A spring-applied holding brake needs the body of its electromagnet. It houses coil and springs, and pulls a steel armature off a friction disc. Datum: the seat on the motor's end shield; angles from the connector side.
- Seat: 150 mm bore, 7 mm deep, three M6 threads on a 134 mm circle from 45°.
- Armature: 149 mm outside, 52 mm inside, its face at 24.2 mm when the brake is closed. Coil and screws must stay clear of it.
- Coil: potted ring, 78.4 to 117.6 mm, 14 mm high. Two 1.6 mm leads leave outward at 0°.
- Six springs, 13 mm across, on a 134 mm circle from 15°. Each must be 19.2 mm long when the brake is closed.
- Three M5 screws on the same circle from 105° hold the fixed plate.
- A hub of 48 mm turns inside.
- The magnet must pull 2,060 N. 3,000 a year.

The body is a magnetic circuit first, so it is mild steel: a ring turned from S235, then milled, drilled and zinc plated. It is 24 mm thick, which leaves a 0.2 mm gap to the armature.

The coil lies in a groove from 78 to 118 mm, 15 mm deep, so its top stays 1 mm below the pole face. That leaves an inner pole of 2,650 mm² and an outer one of about 5,400 mm². A pull of 2,060 N takes about 3.0 mWb: 1.1 T in the inner pole, and 1.4 T where the 9 mm back is narrowest. Both suit this steel.

Springs and screws all sit in the wider outer pole. The spring pockets are 19 mm deep, which with the gap gives 19.2 mm. M6 heads lie 1.5 mm below the face in counterbores. A slot 6 mm wide, open to the pole face, lets coil and leads drop in together.

The model, in build123d:

```python
"""Brake body."""

from math import cos, radians, sin, tan
from build123d import *

PITCH = {3: 0.5, 4: 0.7, 5: 0.8, 6: 1.0, 8: 1.25, 10: 1.5, 16: 2.0}
TAP_DRILL = {3: 2.5, 4: 3.3, 5: 4.2, 6: 5.0, 8: 6.8, 10: 8.5, 16: 14.0}
CLEARANCE = {3: 3.4, 4: 4.5, 5: 5.5, 6: 6.6, 8: 9.0, 10: 11.0}
LEAD = 0.5  # lead-in chamfer of seats and spigots
SPIGOT_PLAY = 0.1  # on the diameter
BRAKE, BRAKE_BORE, BRAKE_THICK = 150, 52, 24
COIL_INNER, COIL_OUTER, COIL_DEEP = 78, 118, 15
COIL_SLOT, COIL_SLOT_DEEP = 6, 9.5  # open to the pole face, so that the leads go in with the coil
BRAKE_CIRCLE, SPRINGS, SPRING_ANGLE, BRAKE_SCREW_ANGLE, SPACER_CIRCLE, SPACER_ANGLE = 134, 6, 15, 45, 134, 105
SPRING_POCKET = 13.5
SPRING_POCKET_DEEP = 19
BRAKE_COUNTERBORE, BRAKE_COUNTERBORE_DEEP, SPACER_THREAD_DEEP = 11, 7.5, 11


def ring_of(circle, count, first):
    """Points evenly round a circle of that diameter, the first at that angle."""
    turns = [radians(first + k * 360 / count) for k in range(count)]
    return [(circle / 2 * cos(t), circle / 2 * sin(t)) for t in turns]


SPRING_SEATS = ring_of(BRAKE_CIRCLE, SPRINGS, SPRING_ANGLE)
BRAKE_SCREWS = ring_of(BRAKE_CIRCLE, 3, BRAKE_SCREW_ANGLE)
SPACERS = ring_of(SPACER_CIRCLE, 3, SPACER_ANGLE)


def outline(points, plane=Plane.XY):
    """A closed sketch through points; a third number rounds that corner."""
    with BuildSketch(plane) as sketch:
        with BuildLine():
            Polyline([p[:2] for p in points], close=True)
        make_face()
        for x, y, *radius in points:
            if radius:
                fillet(sketch.vertices().sort_by_distance((x, y, 0))[0], radius[0])
    return sketch.sketch


def section(*points):
    """A half section (radius, z) to revolve about the axis."""
    return outline(points, Plane.XZ)


def band(bore, outside, low, high):
    """The half section of a plain ring."""
    return section((bore / 2, low), (outside / 2, low), (outside / 2, high), (bore / 2, high))


def drill_depth(size, deep):
    """How deep the drill's full diameter goes under a blind thread."""
    return deep + 2.5 * PITCH[size]


def tapped_hole(size, deep, mouth=0):
    """A blind tapped hole from z = 0 downward: thread, drilled run-out and the point of a 140 degree drill."""
    r, core, drilled = size / 2, TAP_DRILL[size] / 2, drill_depth(size, deep)
    top = [(r + mouth, 0), (r, -mouth)] if mouth else [(r, 0)]
    with BuildPart() as hole:
        revolve(section((0, 0), *top, (r, -deep), (core, -deep), (core, -drilled), (0, -drilled - core * tan(radians(20)))))
    return hole.part


def plain_ring(bore, outside, long, lead=LEAD):
    """A turned ring with all four edges chamfered."""
    with BuildPart() as ring:
        revolve(band(bore, outside, 0, long))
        chamfer(ring.edges().filter_by(GeomType.CIRCLE), lead)
    return ring.part


with BuildPart() as body:
    add(plain_ring(BRAKE_BORE, BRAKE - SPIGOT_PLAY, BRAKE_THICK))
    revolve(band(COIL_INNER, COIL_OUTER, BRAKE_THICK - COIL_DEEP, BRAKE_THICK), mode=Mode.SUBTRACT)
    with Locations((0, 0, BRAKE_THICK)):
        with Locations(*SPRING_SEATS):
            Hole(SPRING_POCKET / 2, SPRING_POCKET_DEEP)
        with Locations(*BRAKE_SCREWS):
            CounterBoreHole(CLEARANCE[6] / 2, BRAKE_COUNTERBORE / 2, BRAKE_COUNTERBORE_DEEP)
        with Locations(*SPACERS):
            add(tapped_hole(5, SPACER_THREAD_DEEP), mode=Mode.SUBTRACT)
    with Locations(((COIL_INNER + COIL_OUTER) / 4, 0, BRAKE_THICK)):
        Box(BRAKE / 2, COIL_SLOT, COIL_SLOT_DEEP, align=(Align.MIN, Align.CENTER, Align.MAX), mode=Mode.SUBTRACT)

result = body.part
```
